- Encloses eight hard-drive trays side by side in a server's front and guides their upper edges.
- Datum: middle of the row, underside of the 1 mm chassis floor, front panel's face; x right, y back, z up, in mm.
- Trays: 27.1 wide, 104.2 high, pitch 28.5, centred at z = 81. They slide along y and weigh up to 1 kg each.
- A shelf under the trays, 227 wide outside, is riveted between the cage's sides at y = 35 and 145, z = 19.5.
- Floor rivets: x = ±106, y = 45 and 135.
- Backplane: front face at y = 166, upper M3 screws at x = ±57, z = 142.
- A keeper that holds the cover shut is riveted on top at x = 94, y = 78 and 96.
- Room: front panel's flanges end at y = 15; left chassis wall at x = -122.5; cover at z = 175.
- Indoors. 4,000 a year.

One folded channel can be both side walls and the roof. I punch and fold it from 1 mm galvanised steel.

Neighbouring trays are 28.5 - 27.1 = 1.4 mm apart. Lips lanced from the roof, 1 mm thick and 3.5 mm deep, fit between them with 0.2 mm each side. There are two per gap, each 44 mm long, so no separate guides are needed.

The sides stand 227 mm apart inside, to take the shelf. That leaves 8 mm to the left chassis wall, too little for a 15 mm foot, so the feet turn inward, under the shelf.

The roof's rear edge folds up, because the backplane's upper screws lie above the roof. This flange carries the backplane's two upper screws in drawn, tapped collars, which give M3 four pitches of thread in thin sheet. The rivet holes in the sides and roof are countersunk, so the heads lie flush.

The model, in CadQuery:

```python
"""Drive cage. Here x starts at the chassis's middle, so the middle of the row is at x = -95."""

import cadquery as cq

T, R = 1, 1  # sheet and inside bend radius
M = T / 2
FLANGE = 15
CAGE_X, CAGE_Z, CAGE_Y, TRAY_PITCH = -95, 81, (16, 166), 28.5
CAGE_W, CAGE_H = 8 * TRAY_PITCH - T, 104.6
BACKPLANE_TABS = [(CAGE_X + dx, 142) for dx in (-57, 57)]
HOLE, HEAD = 3.3, 5.8  # countersunk rivets
LIP, OPENING = 44, 4  # length of the lip, width of the opening
COLLAR = 1.1

# middle planes of the sheet
left, right = CAGE_X - (CAGE_W + T) / 2, CAGE_X + (CAGE_W + T) / 2
bottom, top = T + M, CAGE_Z + CAGE_H / 2 + M
back = CAGE_Y[1] - M
under = top - M
wide, high, deep = right - left, top - bottom, back - 3 - CAGE_Y[0]

# wrapped sheet with two flanges along the bottom
section = cq.Workplane("XZ", origin=(CAGE_X, CAGE_Y[0], (bottom + top) / 2))
cage = section.rect(wide + T, high + T).extrude(-deep).edges("|Y").fillet(R + T)
inside = section.rect(wide - T, high - T).extrude(-deep).edges("|Y").fillet(R)
gap = (
    cq.Workplane("XZ", origin=(CAGE_X, CAGE_Y[0], bottom))
    .rect(wide - 2 * FLANGE, 2 * T)
    .extrude(-deep)
)
cage = cage.cut(inside).cut(gap)

# top sheet, bent up at the back
back_flange = (
    cq.Workplane("YZ", origin=(left + 4, 0, 0))
    .moveTo(CAGE_Y[0], under)
    .lineTo(back + M - R - T, under)
    .tangentArcPoint((back + M, under + R + T), relative=False)
    .lineTo(back + M, top + FLANGE)
    .lineTo(back - M, top + FLANGE)
    .lineTo(back - M, top + M + R)
    .tangentArcPoint((back - M - R, top + M), relative=False)
    .lineTo(CAGE_Y[0], top + M)
    .close()
    .extrude(wide - 8)
)
cage = cage.union(back_flange)

# lances: openings in the top sheet, each with a lip bent down
openings = (
    cq.Workplane("XY", origin=(CAGE_X + (OPENING - M) / 2, 89, under))
    .rarray(TRAY_PITCH, 74, 7, 2)
    .rect(OPENING + M, LIP)
    .extrude(T)
)
lip = (
    cq.Workplane("XZ")
    .moveTo(-M, T)
    .lineTo(-M, M - OPENING)
    .lineTo(M, M - OPENING)
    .lineTo(M, 0)
    .tangentArcPoint((-M, T), relative=False)
    .close()
    .extrude(LIP / 2, both=True)
    .val()
)
lips = (
    cq.Workplane("XY", origin=(CAGE_X, 89, under))
    .rarray(TRAY_PITCH, 74, 7, 2)
    .eachpoint(lambda place: lip.moved(place), True)
)
cage = cage.cut(openings).union(lips)

# rivet holes: bottom flanges, both sides, keeper
cage = (
    cage.copyWorkplane(cq.Workplane("XY", origin=(CAGE_X, 90, 0)))
    .rarray(212, 90, 2, 2)
    .circle(HOLE / 2)
    .cutBlind(2 * T)
)
cage = (
    cage.copyWorkplane(cq.Workplane("YZ", origin=(right + M, 90, 19.5)))
    .pushPoints([(-55, 0), (55, 0)])
    .cskHole(HOLE, HEAD, 120, depth=2 * T)
)
cage = (
    cage.copyWorkplane(cq.Workplane("ZY", origin=(left - M, 90, 19.5)))
    .pushPoints([(0, -55), (0, 55)])
    .cskHole(HOLE, HEAD, 120, depth=2 * T)
)
cage = (
    cage.copyWorkplane(cq.Workplane("YX", origin=(-1, 87, under)))
    .pushPoints([(-9, 0), (9, 0)])
    .cskHole(HOLE, HEAD, 120, depth=2 * T)
)

# Drawn collars, tapped M3: four pitches of thread in 1 mm sheet.
collars = (
    cq.Workplane("XZ", origin=(0, back - M, 0))
    .pushPoints(BACKPLANE_TABS)
    .circle((3 + T) / 2)
    .extrude(COLLAR)
)
threads = (
    cq.Workplane("XZ", origin=(0, back + M + COLLAR, 0))
    .pushPoints(BACKPLANE_TABS)
    .circle(3 / 2)
    .extrude(T + 2 * COLLAR)
)
cage = cage.union(collars).cut(threads)

result = cage
```
